- Purpose: the operator turns this screw by hand to tilt an arm and so set a needle's rough height.
- It runs in an M3 thread through an aluminium boss 6 mm thick.
- Its end presses on the flat top of a steel lever. Below the boss's top face, the end must reach from 6.5 mm (arm raised) to 9.25 mm (arm down).
- The lever's face tilts from 3° one way to 15° the other under the screw.
- Thrust: up to 70 N. A nylon-tipped screw in the boss brakes the thread.
- Room air; gloved fingers; no tools.
- 500 a year.

The lever changes angle under the screw, so a flat end would bear on its edge and shift the contact. The M3 end is therefore rounded with a 1.4 mm radius, almost a full dome.

The shank is 11 mm long. With the arm fully down, 9.25 mm of it is below the boss's top, which leaves 1.75 mm under the head, so the head never becomes the stop.

The head is 9.5 mm across and 5 mm high, knurled, with 1 mm rounded edges for gloves. At 70 N the thread needs roughly 70·1.35·0.23 = 22 N mm, plus the brake, which is easy at that diameter.

The whole piece is round, so it is turned from free-cutting 11SMnPb30 bar, then blackened against rust from handling.

The model, in CadQuery:

```python
"""Tilt thumbscrew, drawn upside down: z = 0 is the underside of the head, and the shank, which points down in the boss, runs up."""

import cadquery as cq

M3 = 3

head_d = 9.5
head_h = 5
edge = 1
d = M3
length = 11
point = 1.4  # radius

screw = (  # the head's knurl is drawn plain
    cq.Workplane("XY")
    .circle(head_d / 2)
    .extrude(-head_h)
    .edges("%CIRCLE")
    .fillet(edge)
    .faces(">Z")
    .workplane()
    .circle(d / 2)
    .extrude(length)
    .faces(">Z")
    .edges()
    .fillet(point)
)

result = screw
```
